Inside the left arm of a waiter robot, a hidden member carries one side of the trays.

Datum: the shoulder axis, where it meets the shoulder hub's outer face.

- The hub's face is 48 mm across. It has two M6 threads 20 mm apart and two 6 mm dowels 37 mm apart, all in line with the upper arm, and an M4 thread in the middle for a cap screw from outside. The M6 screws are also driven from outside.
- Two tray bars with 9.9 mm pins, 20 mm long, come from the robot's middle. They lie 215 ahead and 213 below the datum, and 330 ahead and 229 below.
- The arm's covers lean 30° forward from vertical above the elbow and fall 8° from level below it. Inside they leave 24 mm, measured outward from the hub's face.
- Worst load: 104 N·m at the shoulder, from a guest leaning on a tray corner.

The yearly need is 200.

With 24 mm of room and a plain bend between two straight runs, a bent 20 × 20 × 2 mm square tube fits. Its flat side bolts straight to the hub. The elbow turns 52° on a 60 mm radius, three times the tube's width.

The bending modulus is about 690 mm³, so 104 N·m gives 151 MPa. The dowels decide the steel: 104 N·m over 37 mm is 2,810 N on each, and on a 2 mm wall that is 234 MPa. S235 would be at its yield, so I take S355.

The inner wall has 6.6 mm holes for the screws and 6.1 mm holes that slip over the dowels. Opposite the screws, 11 mm holes in the outer wall pass their heads and the key. A 4.5 mm hole runs through the middle for the cap's screw.

Both 10 mm cross holes go through both walls, so each bar's pin is held at two places before it is welded.

CAD program (build123d, mm):

```python
"""Left arm core. The origin is on the shoulder axis in the middle of the tube, 10 mm outward from the hub's face. z runs down the upper arm and y outward; FRONT is the wall on the hub, BACK the outer one."""

import math
from functools import cache
from build123d import *

RIGHT, LEFT = FRONT, BACK = SIDES = (-1, 1)
DOWN = (Align.CENTER, Align.CENTER, Align.MAX)
CLEAR = {3: 3.4, 4: 4.5, 5: 5.5, 6: 6.6, 8: 9}  # ISO 273, medium
DOWEL_D = 6
DOWEL_EASY = DOWEL_D + 0.1
UPPER_LEAN = 30
FOREARM_FALL = 8
ELBOW_START, ELBOW_R, ELBOW_BEND = 200, 60, 90 - UPPER_LEAN - FOREARM_FALL
CORE, CORE_RUN = 20, (-32, 460)
SHOULDER_SCREWS, SHOULDER_DOWELS, SHOULDER_ACCESS = 20, 37, 11
BAR_RUN = (327, 443)
BAR_PIN = 10
TUBE_WALL = 2
TUBE_CORNER = 4


def along_arm(run):
    """Where the section lies that is so far down the limb."""
    turn = min(max(run - ELBOW_START, 0) / ELBOW_R, math.radians(ELBOW_BEND))
    return Pos(-ELBOW_R, 0, ELBOW_START) * Rot(0, -math.degrees(turn), 0) * Pos(ELBOW_R, 0, run - ELBOW_START - turn * ELBOW_R)


def square_tube(size):
    with BuildSketch(mode=Mode.PRIVATE) as section:
        RectangleRounded(size, size, TUBE_CORNER)
        offset(amount=-TUBE_WALL, mode=Mode.SUBTRACT)
    return section.face()


def drill(d, depth):
    """A hole from the present places down."""
    Cylinder(d / 2, depth, align=DOWN, mode=Mode.SUBTRACT)


SHOULDER_HOLES = ((FRONT, SHOULDER_SCREWS, CLEAR[6]), (FRONT, SHOULDER_DOWELS, DOWEL_EASY), (BACK, SHOULDER_SCREWS, SHOULDER_ACCESS))  # in the core: wall, distance and size of each pair


@cache
def make_left_arm_core():
    elbow = [ELBOW_START + k * math.radians(ELBOW_BEND) * ELBOW_R / 2 for k in range(3)]
    start, *bend, end = (along_arm(run).position for run in (CORE_RUN[0], *elbow, CORE_RUN[1]))
    with BuildPart() as core:
        with BuildLine() as path:
            Line(start, bend[0])
            ThreePointArc(*bend)
            Line(bend[-1], end)
        with BuildSketch(Plane(start)):
            add(square_tube(CORE))
        sweep(path=path.line)
        for side, apart, d in SHOULDER_HOLES:
            with Locations(*(Pos(0, 0, way * apart / 2) * Rot(90 * side, 0, 0) for way in SIDES)):
                drill(d, CORE)
        with Locations(Rot(90, 0, 0)):
            Cylinder(CLEAR[4] / 2, 2 * CORE, mode=Mode.SUBTRACT)  # for the cap's screw
        with Locations(*(along_arm(run) * Rot(90, 0, 0) for run in BAR_RUN)):
            Cylinder(BAR_PIN / 2, 2 * CORE, mode=Mode.SUBTRACT)
    return core.part


result = make_left_arm_core()
```
